A robot's cast base has a hand opening in its side, used to reach the cables and to drain old grease. It needs a lid that a fitter can take off in a minute.

Measure from the centre of the four M8 threads, which sit at (±100, ±66) mm and are 14 deep. The opening is 164 wide and 96 high, with its centre 6 mm below the datum. Round it lies a flat machined pad, 242 mm wide, reaching 90 below and 83 above the datum.

There is no load on the lid beyond handling. It keeps out dust and splashed coolant at floor level, where shoes and trolleys brush past. One per robot, 600 a year.

Nothing pushes on this lid, so a flat sheet is enough. It is DC01, 2 mm thick and laser cut, with no bends; at 0.6 kg it is held easily in one hand while the screws go in.

The outline is 236 x 166 mm. That keeps it just within the machined pad, so no edge overhangs to catch a shoe. It overlaps the opening by 36 mm at each side, 29 below and 41 above, which gives a broad flat contact against splashes.

Four 9 mm holes match the threads and leave 12.5 mm or more of sheet to the nearest edge. The pattern is symmetrical, and the lid still covers the opening when it is turned upside down, so it cannot be fitted wrongly. Corners are rounded to 14 mm because people kneel beside them.

The part in CadQuery (millimetres):

```python
"""Side cover."""

import cadquery as cq

CLEARANCE = {4: 4.5, 5: 5.5, 6: 6.6, 8: 9, 10: 11, 12: 13.5, 16: 17.5, 20: 22}

SIDE_COVER = (236, 166, 2)
CORNERS = [(i, j) for i in (-1, 1) for j in (-1, 1)]

result = (
    cq.Workplane("XY")
    .box(*SIDE_COVER, centered=(True, True, False))
    .edges("|Z")
    .fillet(14)
    .pushPoints([(i * 100, j * 66) for i, j in CORNERS])
    .circle(CLEARANCE[8] / 2)
    .cutThruAll()
)
```
